When a spraying drone's arm is unlocked, one part must carry it on its hinge while it swings through up to 128 degrees. In flight a separate lock takes the load. Datum: the joint's face (x = 0, outward along the arm) and the arm's axis (y = 0, toward the hinge).
- Hinge pin: 12 mm, upright, at x = -70, y = 46, in a fork with a gap of 24.4 mm. Bushes of 14 mm outside diameter, with 1 mm flanges, go in from both sides.
- Arm socket: a groove 22.1 mm wide in a round collar of 33 mm radius, its floor at y = 29, open at x = 30, with an M8 thread at x = 21.
- Between them lie the joint's flanges, 42 mm in radius, from x = -6 to 6.
- Load: an 8 kg arm, its centre of mass 0.7 m from the pin.
- Field dirt and spray; 2,000 a year.

The tongue is a crooked beam: an eye on the pin, a bridge over the flanges and a foot in the socket's groove. Its whole shape lies in one plane, so I mill it from 7075-T6 plate, 22 mm thick. With two 1 mm bush flanges that makes 24 mm and leaves 0.4 mm of play in the fork.

The bridge starts at y = 44.5, 2.5 mm clear of the flanges. It is 14.5 mm deep and narrows to about 10 mm just before the foot. There the arm's weight bends it with 8 x 9.81 x 0.62 = 49 N m. On 10 x 22 mm, with the 22 upright, that is 60 MPa, so a rough jolt by hand does the bridge no harm.

The foot fills the groove with 0.1 mm of play. The groove's flanks are to carry the bending, so that a single M8 screw only has to hold the foot down. A 33 mm collar is too small for that: on it they are 2.1 mm high, and the foot's chamfer leaves 1.3 mm of that, over a length of 15.4 mm. The arm's 48 N m there presses them with 6 x 48,000 / (1.3 x 15.4²) = 930 MPa, and 7075-T6 yields at about 500. The friction under an 8.8 screw takes about 20 N m, which still leaves more than 500 MPa before any jolt. The foot mustn't carry an arm in so small a collar, so I ask the socket's designer for one of 38 mm in radius from x = 14 to x = 30, and the foot is drawn to suit it. The flanks then bear on 6.6 x 15.2 mm, with 190 MPa. The eye is 26 mm across and reamed to 14 mm for the bushes. Edges are chamfered by 0.8 mm for the hands that fold the arm.

The model, in OpenSCAD:

```openscad
// Hinge tongue.

$fn = 96;
eps = 0.01;

CLEAR_M8 = 9;
LEAD_IN = 0.8;
PIN = [-70, 46];
EYE_R = 13;
TONGUE_T = 22;
BUSH_D = 14;
FLANGE_R = 42;
COLLAR_END = 30;
KEY_Y = 29;
KEY_X = 21;
TONGUE_SEAT = 54;
NECK_R = 6;

inner = FLANGE_R + 2.5;

path = [
    [PIN[0], PIN[1] + EYE_R],
    [0, PIN[1] + EYE_R],
    [12, TONGUE_SEAT],
    [COLLAR_END, TONGUE_SEAT],
    [COLLAR_END, KEY_Y],
    [13, KEY_Y],
    [13, inner],
    [-38, inner],
    [PIN[0], PIN[1] - EYE_R + 2]
];
radius = [20, 6, 2, 1, 1, 4, 20];

// Unit vectors along a heading and to its left
function ahead(h) = [cos(h), sin(h)];
function left(h) = [-sin(h), cos(h)];

// Arc between two headings; r is negative where the outline turns right
function arc(centre, r, h0, h1, inset, first = 0) =
    let (n = max(2, ceil(abs(h1 - h0) / 360 * $fn)))
    [for (i = [first:n]) centre - (r - inset) * left(h0 + (h1 - h0) * i / n)];

// Rounded corner at b, on the way from a to c
function corner(a, b, c, r, inset) =
    let (
        u = b - a,
        v = c - b,
        h = atan2(u[1], u[0]),
        turn = atan2(cross(u, v), u * v),
        s = sign(turn) * r,
        centre = b - r * tan(abs(turn) / 2) * ahead(h) + s * left(h)
    )
    arc(centre, s, h, h + turn, inset);

// Underside of the arm, and the fillet where it meets the eye
arm = path[7] - path[8];
slope = atan2(arm[1], arm[0]);
neck = slope + acos(((EYE_R - 2) * cos(slope) + NECK_R) / (EYE_R + NECK_R));
neck_centre = PIN - (EYE_R + NECK_R) * left(neck);

// Counter-clockwise outline, moved inwards by inset
function outline(inset) = concat(
    arc(PIN, EYE_R, 180, 360 + neck, inset),
    arc(neck_centre, -NECK_R, neck, slope, inset, first = 1),
    [for (i = [7:-1:1])
        each corner(path[i + 1], path[i], path[i - 1], radius[i - 1], inset)]
);

// Plate with chamfered rims
module plate() {
    layers = [
        [-TONGUE_T / 2, LEAD_IN],
        [-TONGUE_T / 2 + LEAD_IN, 0],
        [TONGUE_T / 2 - LEAD_IN, 0],
        [TONGUE_T / 2, LEAD_IN]
    ];
    n = len(outline(0));
    points = [for (l = layers) for (p = outline(l[1])) [p[0], p[1], l[0]]];
    sides = [
        for (k = [0:2]) for (i = [0:n - 1])
            let (j = (i + 1) % n, a = k * n, b = a + n)
            each [[a + i, b + i, b + j], [a + i, b + j, a + j]]
    ];
    polyhedron(
        points = points,
        faces = concat(
            [[for (i = [0:n - 1]) i]],
            [[for (i = [n - 1:-1:0]) 3 * n + i]],
            sides
        ),
        convexity = 6
    );
}

// Bush bore, chamfered at both ends
module bush_bore() {
    cylinder(d = BUSH_D, h = TONGUE_T + 2 * eps, center = true);
    for (m = [0, 1])
        mirror([0, 0, m])
            translate([0, 0, TONGUE_T / 2 - LEAD_IN])
                cylinder(r1 = BUSH_D / 2, r2 = BUSH_D / 2 + LEAD_IN + eps, h = LEAD_IN + eps);
}

module hinge_tongue() {
    difference() {
        plate();
        translate([PIN[0], PIN[1], 0])
            bush_bore();
        translate([KEY_X, TONGUE_SEAT + eps, 0])
            rotate([90, 0, 0])
                cylinder(d = CLEAR_M8, h = TONGUE_SEAT + eps);
    }
}

hinge_tongue();
```
